Two fixed gear pins in a servo end in its moulded cover, and each needs a hard-wearing seat there. The datum is the lower face of the cover's boss.

- Cover: glass-filled nylon; boss 5.6 mm across, with 2 mm of depth to use. For the longer pin's tip, a 2.2 mm hole runs on to 2.6 mm above the datum.
- Pins: hardened steel, 1.99 mm, with their tips 1.7 and 2.4 mm above the datum. One design serves both.
- Load: up to about 90 N sideways from the pin.
- Gears turn on the pins and can rise to 0.2 mm below the datum, where this part must stop them without wearing the nylon.
- The cover is pressed down over both pins at once, and nobody can see them.
- 100,000 a year.

The bush spreads the pin's load and gives the gears a metal face to run against. Bare, in the same 1.8 mm of hole, of which the flared mouth takes 0.3 mm, even the longer pin would press on the nylon with 90 N / (2 × 1.5 mm) = 30 MPa. A shank of 3.64 mm brings that down to 90 N / (3.64 × 1.2 mm) = 21 MPa and still leaves 1 mm of boss round it. It is pressed into a 3.6 mm hole, whose flared mouth and the shank's own end chamfer each take 0.3 mm from the 1.8 mm of length.

A flange of 4.4 mm, 0.2 mm thick, lies under the boss and stops the gears at the required height. The 2.0 mm bore goes right through, so the longer pin can pass. Its mouth has a 0.3 mm chamfer, a funnel that finds the pin when the cover comes down blind. The shank's end has the same chamfer for pressing.

Free-cutting brass suits an automatic lathe: shank, flange and bore come from one chucking and run true to each other.

CAD program (FreeCAD, mm):

```python
"""Cover bush."""

import FreeCAD as App
import Part
from FreeCAD import Vector

LEAD_IN = 0.3
BUSH_D, BUSH_FLANGE_D, BUSH_FLANGE, COVER_BUSH_SHANK = 3.6, 4.4, 0.2, 1.8
PUSH_D = 2  # the pins' reamed seats in the brass bushes
PLASTIC_PRESS = 0.04  # interference of the bush in the cover's moulded hole


def rims(part, diameter, z):
    """The round edges of that diameter at that height."""
    return [e for e in part.Edges if isinstance(e.Curve, Part.Circle) and abs(2 * e.Curve.Radius - diameter) < 0.005 and abs(e.Curve.Center.z - z) < 0.005]


shank = COVER_BUSH_SHANK
lead_in = LEAD_IN

bush = Part.makeCylinder(BUSH_FLANGE_D / 2, BUSH_FLANGE, Vector(0, 0, -BUSH_FLANGE))
bush = bush.fuse(Part.makeCylinder((BUSH_D + PLASTIC_PRESS) / 2, shank)).removeSplitter()
bush = bush.cut(Part.makeCylinder(PUSH_D / 2, shank + BUSH_FLANGE + 2, Vector(0, 0, -BUSH_FLANGE - 1)))
bush = bush.makeChamfer(lead_in, rims(bush, BUSH_D + PLASTIC_PRESS, shank) + rims(bush, PUSH_D, -BUSH_FLANGE))

result = bush
Part.show(result)
```
